- Closes a drone's nose from below and carries small sensors.
- Datum: midway between two M4 threads, x ±46, in the front beam's underside, which tips 7.5° down toward the front; y forward, z up.
- The upper covers rest on the tray: at z −27 out to x ±62, −12 at x ±112, +1 from x ±195. Their outer faces are at y 151 at the tip, run back beside it from x ±71, y 153 to x ±131, y 108, and are at about x ±230 at y 50.
- Compass on top: y 140, z −27, M3 threads at x ±17. 9 g.
- Camera below: y 100, top at z −61, M3 threads at x ±18, cable between them. 70 g.
- Rod antennas below: x ±161, y 58, seats level at z −11, M6 studs 11 mm long. 14 g each.
- The front cover has a small gate mark on its lower edge at the tip.
- Washed from below daily. 30,000 a year.

Everything mounts from above or below, so a tray drawn straight down gives all the seats without slides. PC-ABS, injection moulded with a 2.5 mm wall, is stiff enough for sensors of this weight and doesn't disturb the compass as steel would.

The floor follows the covers' stepped lower edge. In the middle it drops into a blunt chin, whose flat bottom brings the camera down to its height. Under each antenna a round flat, 22 mm across, is let into the sloping floor, so the rod hangs upright and its nut seats square.

The beam is some 27 mm above the floor at the fixing screws. Two conical wells rise to meet it, so 8 mm screws are enough and their heads lie sunk. At the tip a pocket 0.8 mm deep takes the front cover's gate mark; otherwise the cover would rock on it. Two thin upright fins stand at the chin's front corners. The holes are drilled after moulding.

Beside the tip the tray's edge lies under the front cover's wall, and runs from x ±72, y 151 to x ±129, y 108. An edge from x ±63, y 151 to x ±110, y 112 would stop up to 7 mm short of the cover's inner face and leave the nose open there.

The chin drains through two 6 mm holes in its flat bottom, at x ±40, y 60, behind the camera. The camera covers the chin's other holes, so without these two, wash water would stand some 30 mm deep in it.

CAD program (CadQuery, mm):

```python
"""Nose tray, in the drone's own axes: Z up, forward is -Y. The brief's datum lies at (0, -302.2, 623.7)."""

import math
import cadquery as cq

BORE_DRAFT = 0.6
WALL = 2.5
CORNER_R = 1.2
CLEAR = {3: 3.4, 4: 4.5, 5: 5.5, 6: 6.6, 8: 9.0}
UP, DOWN = (0, 0, 1), (0, 0, -1)
SIDES = (1, -1)
CANT = 7.5  # the front beam tips down toward the front by this angle
FRONT_PIVOT = (0, -264, 655)
BEAM_Y = -42
BEAM_H = 52
NOSE_RIM = [(62, 597), (112, 612), (195, 625), (300, 625)]  # X and Z of the covers' lower edge
CHIN_FIN, CHIN_FIN_Z = (45, 85, -424.5, -422), 572
CHIN = [((0, -1, -0.35), (0, -428, 580)), ((1, 0, -0.1), (84, 0, 580)), ((0, 1, -0.1), (0, -345, 580)), (DOWN, (0, 0, 563)), ((0.6, -0.6, -0.55), (70, -415, 570)), (UP, (0, 0, 640))]
TRAY_SCREWS = [(s * 46, BEAM_Y) for s in SIDES]
ROD_AT = (161, -360, 615)
CHIN_CAMERA_Y = -402
CHIN_Z = 563
COMPASS_AT = (0, -442, NOSE_RIM[0][1])
FRONT = cq.Location(FRONT_PIVOT, (CANT, 0, 0))


def both_ways(corners):
    """Half an outline and its mirror image."""
    return corners + [(-c[0], *c[1:]) for c in corners[::-1]]


def slope(angle):
    return math.tan(math.radians(angle))


def drafted(x0, x1, y0, y1, z0, z1, draft, radius=0):
    """A rectangle extruded down from z0 to z1, narrowing by the draft as it goes."""
    sketch = cq.Sketch().rect(x1 - x0, y1 - y0)
    if radius:
        sketch = sketch.vertices().fillet(radius).reset()
    plane = cq.Plane(((x0 + x1) / 2, (y0 + y1) / 2, z0), (1, 0, 0), DOWN)
    return cq.Workplane(plane).placeSketch(sketch).extrude(z0 - z1, taper=draft)


def inside_corners(part, least=45):
    """The hollow edges of a piece at which its faces turn by that angle or more."""
    solid = part.solids().val()

    def hollow(edge):
        faces = edge.ancestors(solid, "Face").Faces()
        if len(faces) != 2:
            return False
        middle = edge.positionAt(0.5)
        one, other = [face.normalAt(middle) for face in faces]
        if math.degrees(one.getAngle(other)) <= least:
            return False
        # a step out of one face and into the other stays in the material only at a hollow edge
        return solid.isInside(middle + (one - other) * 0.05)

    return part.edges().filter(hollow)


def faceted(facets, radius, inset=0.0):
    """The block that the facets and their mirror images bound, with rounded edges."""
    block = cq.Workplane("XY").box(400, 400, 400).translate((0, -385, 600))
    for (nx, ny, nz), (x, y, z) in facets:
        for s in SIDES if nx else (1,):
            plane = cq.Plane((s * x, y, z), None, (s * nx, ny, nz))
            block = block.cut(cq.Workplane(plane).workplane(offset=-radius).rect(2000, 2000).extrude(1000))
    block = block.solids()
    return block.union(block.shell(radius - inset))


def above_rim(drop=0.0):
    points = both_ways([(x, z - drop) for x, z in NOSE_RIM] + [(300, 1200)])
    return cq.Workplane("XZ", origin=(0, -100, 0)).polyline(points).close().extrude(700)


def tray_wells(inset):
    well = cq.Solid.makeCone(17 - inset, 8.5 - inset, 40 - inset, cq.Vector(0, 0, -40))
    return [well.moved(FRONT * cq.Location((*at, -BEAM_H / 2))) for at in TRAY_SCREWS]


def tray_side(inset):
    """All that lies above the tray's underside, or with the wall as inset, above its upper face."""
    room = above_rim(WALL - inset).union(faceted(CHIN, 4, inset))
    r, height = 11 - inset, 20 + WALL - inset
    for s in SIDES:
        foot = cq.Vector(s * ROD_AT[0], ROD_AT[1], ROD_AT[2] + inset - WALL)
        room = room.union(cq.Workplane(obj=cq.Solid.makeCone(r, r + height * slope(5), height, foot)))
    for well in tray_wells(WALL - inset):
        room = room.cut(cq.Workplane(obj=well))
    return room


TRAY_PLAN = both_ways([(72, -453, 3), (129, -410, 10), (194, -400, 5), (222, -352, 3), (222, -339), (104, -339, 6), (98, -278, 8)])  # beside the tip its edge lies under the front cover's wall
CHIN_SCREWS = [(s * 18, CHIN_CAMERA_Y) for s in SIDES]
COMPASS_SCREWS = [(s * 17, COMPASS_AT[1]) for s in SIDES]
CHIN_DRAINS = [(s * 40, -362) for s in SIDES]  # behind the camera, which covers the chin's other holes
ROD_HOLES = [(s * ROD_AT[0], ROD_AT[1]) for s in SIDES]
TRAY_HOLES = [
    (cq.Plane(FRONT * cq.Location((0, 0, -BEAM_H / 2 - 4))), TRAY_SCREWS, CLEAR[4], 6),
    (cq.Plane((0, 0, CHIN_Z - 1)), CHIN_SCREWS, CLEAR[3], 5),
    (cq.Plane((0, 0, COMPASS_AT[2] - 4)), COMPASS_SCREWS, CLEAR[3], 6),
    (cq.Plane((0, 0, CHIN_Z - 1)), CHIN_DRAINS, 6, 5),
    (cq.Plane((0, 0, CHIN_Z - 1)), [(0, CHIN_CAMERA_Y)], 14, 5),
    (cq.Plane((0, 0, ROD_AT[2] - 4)), ROD_HOLES, CLEAR[6], 6),
]
HATCH_GATE = (0, -452, NOSE_RIM[0][1] + 0.3)


def gate_pocket():
    """A pocket in the tray takes the front cover's gate mark, so that the cover seats on its edge."""
    return drafted(-7, 7, HATCH_GATE[1] - 3, HATCH_GATE[1] + 2.5, NOSE_RIM[0][1], NOSE_RIM[0][1] - 0.8, 10, radius=1)


tray = cq.Workplane("XY", origin=(0, 0, 550)).polyline([c[:2] for c in TRAY_PLAN]).close().extrude(90)
for x, y, *radius in TRAY_PLAN:
    if radius:
        tray = tray.edges(cq.selectors.NearestToPointSelector((x, y, 595))).fillet(radius[0])

upper = tray_side(WALL)
tray = tray.intersect(tray_side(0)).cut(upper)
tray = inside_corners(tray, 30).fillet(CORNER_R)

fin = drafted(*CHIN_FIN, NOSE_RIM[1][1], CHIN_FIN_Z, BORE_DRAFT).cut(upper)
tray = tray.union(fin).union(fin.mirror("YZ"))
tray = tray.cut(gate_pocket())

for plane, points, d, depth in TRAY_HOLES:
    tray = tray.cut(cq.Workplane(plane).pushPoints(points).circle(d / 2).extrude(depth))

result = tray
```
